Two small stainless carriages slide on pairs of ground shafts and need plain bearings.

- Shaft: 4 mm h6, hardened stainless.
- Seats: 6.00 mm bores through carriages 8 mm and 10 mm thick, with one bearing put in from each side.
- In the 10 mm carriage, an M3 screw must later pass between the two bearings.
- Load: up to 110 N across the shaft, and 160 N at a stall, concentrated near the outer end, because the carriage is pushed off its centre line.
- Motion: up to 25.5 mm at 1 mm/s, a few moves at a time.
- The outer face also meets the end stops. It may stand out 2 mm at most, or travel is lost.
- Eight go into each frame, which makes 160 a year.

An off-centre push tilts the carriage, so support should sit as far apart as possible. A headed bush can do this: its 7.5 mm flange, 1.5 mm thick, carries the bore beyond the carriage's face and also serves as the stop. As drawn, though, the flange's bore stays wider than the pressed body's. The shaft bears at the carriage's faces, 8 mm apart in the thinner one, and not at the flanges' ends, 10.4 mm apart.

The body is 3.4 mm long. Two of them leave 3.2 mm free in the 10 mm carriage, enough for the M3 screw.

Phosphor bronze runs well on hardened steel at this speed. The 160 N at a stall holds for support at the flanges' ends; at the faces it grows by up to 10.4/8 = 1.3 times. Spread over the body's bore, that gives up to 1.3 x 160/(4 x 3.4) = 15 MPa; the edge sees more. Each bush is turned and reamed in one chucking, so bore and body are concentric.

The body measures 6.03 mm, a 0.03 mm press fit. Pressing closes the bore, so it is reamed to 4.07 mm and ends near 4.04 mm within the body: free to slide, with little tilt. The flange lies outside the seat, and its bore stays near 4.07 mm. The shaft touches the bodies first, so in the 8 mm carriage the tilt can reach 0.04/8 = 0.005 rad, or 0.3 degrees. For the flanges to carry as well, the bushes must be bored to only 3.95 mm, and each pair reamed in line to 4.04 mm after pressing. A chamfer at the mouth leads the shaft in.

CAD program (OpenSCAD, mm):

```openscad
// Guide bush.

$fn = 96;

LEAD_IN = 0.3;  // chamfer on bores and shaft ends
TIGHT = 0.03;  // press fits
// one from each side of a carriage
BUSH_D = 6;
BUSH_L = 3.4;
FLANGE_D = 7.5;
FLANGE_L = 1.5;
BUSH_BORE = 4.07;  // closes to about 4.04 when the bush is pressed in


// Half the section of a round piece, from [diameter, z] corners.
module section(points) {
    polygon([for (p = points) [p[0] / 2, p[1]]]);
}


// Section of a headed bush: the head lies below z = 0.
module flanged(d, length, head_d, head_l, bore) {
    c = LEAD_IN;
    section([
        [bore + 2 * c, -head_l],
        [head_d - 2 * c, -head_l],
        [head_d, c - head_l],
        [head_d, 0],
        [d, 0],
        [d, length - c],
        [d - c, length],
        [bore, length],
        [bore, c - head_l]
    ]);
}


rotate_extrude()
    flanged(BUSH_D + TIGHT, BUSH_L, FLANGE_D, FLANGE_L, BUSH_BORE);
```
